Eight spring contacts have to stand upright and in place while a jack is put together and soldered. Design the small insulator that holds them. After soldering the board carries the load, so handling is the only load here.

It sits in a pocket under the jack's housing, 10 wide (x), 3.2 long (y) and 1 deep, and the board closes the pocket from below. It must stay in by itself until then. With the origin at the pocket's centre, contacts stand at x = ±0.51, ±1.53, ±2.55 and ±3.57, alternating between two rows. Four have roots 1.5 wide at y −0.9; four have roots 1.7 wide at y +0.5, starting with the one at x +3.57. All are 0.4 thick and pressed in from above, tails first; the widths are taken over barbs that stand 0.08 proud on each edge.

240,000 a year, 0 to 60 °C, flame retardant.

A flat plate, 9.9 × 3.1 × 1, fills the pocket with 0.05 of play all round. I mould it in glass-filled, flame-retardant PBT, with every slot open along the pull.

The slots are 1.34 and 1.54 wide, so each barb bites 0.08 into the plastic. Within a row the webs are 0.70 and 0.50 wide, thin enough that a tight slot all round could split them. So each slot is 0.44 thick for a 0.4 root, and in front only two 0.1 chamfers in its corners touch. They crush slightly and wedge the root against the flat rear face, which sets the contact upright. The slot's thickness therefore needs a close tolerance.

Four small ribs at the ends hold the plate in its pocket. They taper: at the top, which enters first, they just fit, and at the bottom they crush by 0.1 a side.

The model, in FreeCAD:

```python
"""Contact carrier."""

import FreeCAD as App
import Part
from FreeCAD import Vector

CARRIER_W, CARRIER_L, CARRIER_H, CARRIER_Y, CARRIER_PLAY = 10, 3.2, 1, 4.2, 0.1  # its seat
ROOT_PLAY, ROOT_WEDGE = 0.04, 0.1  # each slot clears its contact's root in front, where two chamfers wedge it upright against the rear face
RIB_R, RIB_PITCH, RIB_CRUSH = 0.5, 1.8, 0.1  # tapered crush ribs at the carrier's ends, as moulded
WIRE_T = 0.4
WIRE_PITCH = 1.02
WIRE_BARB = 0.08
CONTACTS = {"Long contact": [(3.3, 2.95), (6.4, 2.95)], "Short contact": [(4.7, 4), (8.1, -0.3), (9.75, 4.6)]}  # corners (y, z) from the tail on
ROOT_Y = {kind: corners[0][0] for kind, corners in CONTACTS.items()}
ROOT_W = {"Long contact": 1.5, "Short contact": 1.7}
JACK_PINS = {n: "Short contact" if n % 2 else "Long contact" for n in range(1, 9)}
PIN_X = {n: (4.5 - n) * WIRE_PITCH for n in JACK_PINS}


def mirrored(corners):
    """Corners reflected in x = 0, in the opposite order."""
    return [(-x, *rest) for x, *rest in corners[::-1]]


rib_x = CARRIER_W / 2 + RIB_CRUSH - RIB_R
ribs = [
    Part.makeCone(RIB_R, RIB_R - RIB_CRUSH, CARRIER_H, Vector(-rib_x, y, 0))
    for y in (-RIB_PITCH / 2, RIB_PITCH / 2)
]
ribs += [rib.rotated(Vector(0, 0, 0), Vector(0, 0, 1), 180) for rib in ribs]  # keeps every cone's seam inside the carrier

width, length = CARRIER_W - CARRIER_PLAY, CARRIER_L - CARRIER_PLAY
carrier = Part.makeBox(width, length, CARRIER_H, Vector(-width / 2, -length / 2, 0))
carrier = carrier.multiFuse(ribs)

for n, kind in JACK_PINS.items():
    half, front = ROOT_W[kind] / 2 - WIRE_BARB, -WIRE_T / 2 - ROOT_PLAY
    slot = [(half - ROOT_WEDGE, front), (half, front + ROOT_WEDGE), (half, WIRE_T / 2)]
    points = [Vector(PIN_X[n] + x, ROOT_Y[kind] - CARRIER_Y + y, 0) for x, y in slot + mirrored(slot)]
    outline = Part.makePolygon(points + points[:1])
    carrier = carrier.cut(Part.Face(outline).extrude(Vector(0, 0, CARRIER_H)))

result = carrier.removeSplitter()
Part.show(result)
```
